Hands pass close to a fibre-optic emitter on the end of a flat arm, and a knock would put its beam out. This part shields it, while the operator can still see that the fibre is in place. The arm is 20 mm wide and 8 mm thick, and ends 7 mm beyond the beam. The emitter stands 5 mm high on its top, and the fibre leaves backward along the arm. In one side of the arm are M3 threads at half thickness, 18 and 40 mm behind the beam. Screws with 7 mm heads hold the arm down 55 mm behind the beam, and a driver must still reach them. Fifteen are wanted each year.

A clear channel, open at both ends, covers the emitter and lets the fibre run out behind. I mill it from acrylic and polish it; bending so small a channel would need a former and hold its width less well.

Inside it is 20.2 mm wide, so it drops over the 20 mm arm. Walls and roof are 2.5 mm. The total height of 17 mm covers the arm's sides and leaves 17 - 2.5 - 8 = 6.5 mm above the arm, 1.5 mm more than the emitter needs.

It is 58 mm long, from the arm's end to 51 mm behind the beam. The arm's screw heads begin at 51.5 mm, so they stay open to a driver.

Two 3.4 mm holes go through one wall only. That wall bears on the arm, and the 0.2 mm of play is left on the far side, so tightening does not bend the channel.

CAD program (CadQuery, mm):

```python
"""Head guard. A channel that roofs the upper fibre head; the beam is its z axis."""

import cadquery as cq

CLEAR = {3: 3.4, 4: 4.5, 5: 5.5, 6: 6.6, 8: 9}  # ISO 273 medium
STAND_W = 20
ARM_T, ARM_NOSE = 8, 7
GUARD_L, GUARD_H, GUARD_T, GUARD_ROOM, GUARD_SCREWS = 58, 17, 2.5, 20.2, (-40, -18)
GUARD_MIDDLE = (GUARD_ROOM - STAND_W) / 2
ON = (False, True, False)

tail = cq.Workplane("XY", origin=(ARM_NOSE - GUARD_L, GUARD_MIDDLE, 0))
room = tail.box(GUARD_L, GUARD_ROOM, GUARD_H - GUARD_T, centered=ON)
screws = (
    cq.Workplane("XZ")
    .pushPoints([(x, ARM_T / 2) for x in GUARD_SCREWS])
    .circle(CLEAR[3] / 2)
    .extrude(STAND_W)
)
guard = (
    tail.box(GUARD_L, GUARD_ROOM + 2 * GUARD_T, GUARD_H, centered=ON)
    .cut(room)
    .cut(screws)
)

result = guard
```
